When a magnetic gripper is switched off, its raised magnet pack must hang from this plate without air, against a weight of 0.3 N and the knocks of a robot arm. The plate is bonded in a recess of 23.8 x 18.2 mm, 0.6 mm deep, with 3.1 mm corners, in the underside of an aluminium body; the pack's brass carrier stops against its lower face, 1.5 mm below that underside, with the magnets' upper edges 0.8 mm further down. The lowest 0.7 mm of the plate stands in the pocket of the housing below, which has the recess's outline, is doweled in line with it and is fitted after the plate. An 8 mm boss on the carrier slides up through the middle, on the recess's centre line, and at 10 bar the carrier can press on the plate with 226 N; 800 a year.

Only magnetic steel gives the raised magnets something to cling to. A 2 mm plate of mild steel S235 holds them with an estimated 13 N through the carrier's 0.8 mm of brass, far above the 0.3 N of weight.

- Thickness: 0.6 mm of recess, less a 0.1 mm bond line, plus 1.5 mm of projection makes 2 mm.
- The outline is 23.2 x 17.6 mm. The 0.3 mm of play a side takes up the tolerance of a laser-cut edge.
- The hole is 9.6 mm, which gives the 8 mm boss 0.8 mm a side. Wherever the plate ends up in its recess, the boss runs free. The housing may not go on, though: if the plate touches a wall of the recess, it has no play left to the housing's pocket on that side, and the least offset jams it. So 0.2 mm plastic shims along all four edges keep the plate off the walls while the glue sets.
- The 226 N presses the plate flat into its recess and only squeezes the glue.
- It is laser-cut, deburred and nickel-plated against rust.

CAD program (build123d, mm):

```python
"""Keeper. Its lower face is at z = 0, which is 1.5 mm below the body's underside."""

from build123d import *

CUT_PLAY = 0.3  # beside a laser-cut edge
POCKET = (23.8, 18.2)
POCKET_R = 3.1
KEEPER = [size - 2 * CUT_PLAY for size in POCKET]  # the raised magnets cling to it with 13 N
KEEPER_T = 2
KEEPER_HOLE = 9.6  # clears the carrier's boss wherever the keeper lies in its recess

with BuildPart() as keeper:
    with BuildSketch():
        RectangleRounded(*KEEPER, POCKET_R)
        Circle(KEEPER_HOLE / 2, mode=Mode.SUBTRACT)
    extrude(amount=KEEPER_T)

result = keeper.part
```
